Under each of the two feet of a router's gantry, a swinging plate with motor and pinion has to hang from a fixed support, which is the part wanted here, 80 a year. Taking the pinion's axis as datum (y rearward, z up), the foot's underside is at z 89 and its end cheeks' inner faces are at y −220.5 and 70.5; M8 threads open in that underside, over this part, at y −200, −169, −68 and 18. The swing plate slides 0.1 mm beside it on M8 shoulder screws at (−197, 18), (−197, −38) and (55, 57), the first being its pivot, which takes up to 670 N along y; a belt pulley, 117 mm across with its belt, turns about the datum and overlaps this part's plane by 1 mm. The motor's four M6 screws, with nuts and 12 mm washers, reach 9 mm into that plane at y −159 and −89, z ±35, and slide 2 mm each way along y to tighten the belt.

The part is a flat plate that fills the foot from cheek to cheek, so it can be welded along its top and both ends. The rear end is welded only on the face away from the swing plate: that plate's edge runs 2.5 mm from the rear cheek, and a bead on its side would jam it. S235 welds well, and 12 mm of it gives the M8 shoulder screws, whose thread starts 2.8 mm below the shoulder, 9.2 mm of engaged thread: 1.15 diameters, which is enough in steel.

The two front screws sit low, so a lug 42.5 mm wide reaches down to z −52. The pivot's 670 N acts 26 mm below the main bar: 17 N m on a 42.5 x 12 mm section is 5 MPa. Behind the lug the lower edge stays at z 44, 3 mm over the motor's washers, and arches up to z 64 over the pulley, which leaves about 4 mm round the belt at the closest place.

Four notches, 16 wide and 8 deep, keep the top edge clear of the foot's threads. Laser cutting gives the whole outline in one go.

The part in FreeCAD (millimetres):

```python
"""Drive hanger."""

import FreeCAD as App
import Part
from FreeCAD import Vector

RIGHT = Vector(1, 0, 0)
BOTH = (-1, 1)


def row(count, pitch):
    """Evenly spaced places about zero."""
    return [(k - (count - 1) / 2) * pitch for k in range(count)]


SKIN = 1.5
BLOCK_H = 30
RAIL_BEAM_TOP = 595
CHANNEL_T = 5
Y_RAIL_Z = RAIL_BEAM_TOP + CHANNEL_T
MODULE = 2
RACK_PITCH_Z = 559
FOOT_T, FOOT_MID = 8, -50
FOOT_Z = Y_RAIL_Z + BLOCK_H
BOX_W = 311
BOX_PLAY = 0.5  # between the foot and each wall of the sheet box round it, for the paint
FOOT_W = BOX_W - 2 * (SKIN + BOX_PLAY)
PINION_TEETH = 18
PINION_Y = 25
PINION_Z = RACK_PITCH_Z - MODULE * PINION_TEETH / 2
PIVOT, GUIDES = (-197, 18), [(55, 57), (-197, -38)]
HANGER_T, HANGER_NOTCH = 12, (16, 8)  # notches under the foot plate's threads
HANGER_LUG, HANGER_BAR = (-178, -52), 44
HANGER_ARCH = [(-75, HANGER_BAR), (-20, 64), (20, 64), (45, HANGER_BAR)]  # over belt and pulley
BEAM_D = 160
UPRIGHT_X = 1147
UPRIGHT_W = 90
UPRIGHT_MID = UPRIGHT_X + UPRIGHT_W / 2
CLEAT_BOLTS = row(2, 34)
SEAT_Y = 43  # from the gantry's middle to each of the foot's two rear threads over this part
LOWER_GUSSET = dict(leg=112, start=45, flange=42, holes=(64, 95), inset=25)
LOWER_GUSSET_X = 1229


def drill(shape, diameter, depth, way, points):
    """Round holes from the given points along one direction, in the given shape."""
    return shape.cut([Part.makeCylinder(diameter / 2, depth, Vector(*p), way) for p in points])


def edges_along_x(shape):
    """The edges that run through the hanger's thickness."""
    return [e for e in shape.Edges if abs(e.CenterOfMass.x) < 1e-6]


CLEAT_SCREWS = [(UPRIGHT_MID + x, s * SEAT_Y) for s in BOTH for x in CLEAT_BOLTS]
LOWER_GUSSET_SCREWS = [(LOWER_GUSSET_X - LOWER_GUSSET["inset"], -BEAM_D / 2 - y) for y in LOWER_GUSSET["holes"]]

front, rear = [FOOT_MID + s * (FOOT_W / 2 - FOOT_T) - PINION_Y for s in BOTH]
top, (lug, low) = FOOT_Z - PINION_Z, HANGER_LUG

outline = [(front, low), HANGER_LUG, (lug, HANGER_BAR), *HANGER_ARCH, (rear, HANGER_BAR), (rear, top), (front, top)]
points = [Vector(-HANGER_T / 2, y, z) for y, z in outline]
hanger = Part.Face(Part.makePolygon(points + points[:1])).extrude(RIGHT * HANGER_T)
hanger = hanger.makeFillet(8, [e for e in edges_along_x(hanger) if abs(e.CenterOfMass.y - lug) < 1e-6])

notches = []
for _, y in CLEAT_SCREWS[::2] + LOWER_GUSSET_SCREWS:
    corner = Vector(-HANGER_T / 2, y - PINION_Y - HANGER_NOTCH[0] / 2, top - HANGER_NOTCH[1])
    notch = Part.makeBox(HANGER_T, HANGER_NOTCH[0], 2 * HANGER_NOTCH[1], corner)
    notches.append(notch.makeFillet(3, edges_along_x(notch)))
hanger = hanger.cut(notches)

hanger = drill(hanger, 8, HANGER_T, RIGHT, [(-HANGER_T / 2, *p) for p in (PIVOT, *GUIDES)])

result = hanger
Part.show(result)
```
